In a drone's lift motor the propeller pulls the shaft and its bearings up out of the housing. This piece holds them down.

- Datum: the motor's axis, at the top face of the bearing hub.
- The upper bearing is a 6004, 42 mm outside, with its outer ring flush with that face. Only the outer ring may be touched.
- A rotating boss, 26 mm in diameter, comes down through the middle on to the inner ring.
- The hub has three M4 threads, 9 mm deep, equally spaced 27 mm from the axis.
- The rotor's roof turns 11 mm above the face.
- Lift: 575 N at full thrust.
- Air full of spray and dust blows through the motor.
- 80,000 a year.

A flat ring does this job, so I stamp it from 2 mm sheet: 68 mm outside, with a 36 mm bore and three 4.5 mm holes. The bore overlaps the bearing's outer ring by 3 mm all round and still clears the rotating boss by 5 mm.

Thickness follows from bending between the screws, which stand 47 mm apart. Each third of the ring carries 192 N, so it bends with 192 × 47 / 8 = 1,130 N mm, and 1,130 / (16 × 2² / 6) = 106 MPa. Stainless steel 304 yields at about 200, and it needs no coating in the spray, only passivating.

With low button heads the stack stands a little over 4 mm high, well below the rotor's roof. A round outline needs no turning to a position beyond lining up the holes. The stamped edges are tumbled so that no burr lifts the plate off the bearing.

The model, in CadQuery:

```python
"""Bearing keeper. Holds the outer rings down against the propeller's lift."""

import cadquery as cq

CLEAR = {3: 3.4, 4: 4.5, 5: 5.5, 6: 6.6, 8: 9}
KEEPER_R, KEEPER_T, KEEPER_SCREW_R = 34, 2, 27
BASE_BORE = 36

result = (
    cq.Workplane("XY")
    .circle(KEEPER_R)
    .circle(BASE_BORE / 2)
    .polarArray(KEEPER_SCREW_R, 60, 360, 3)
    .circle(CLEAR[4] / 2)
    .extrude(KEEPER_T)
)
```
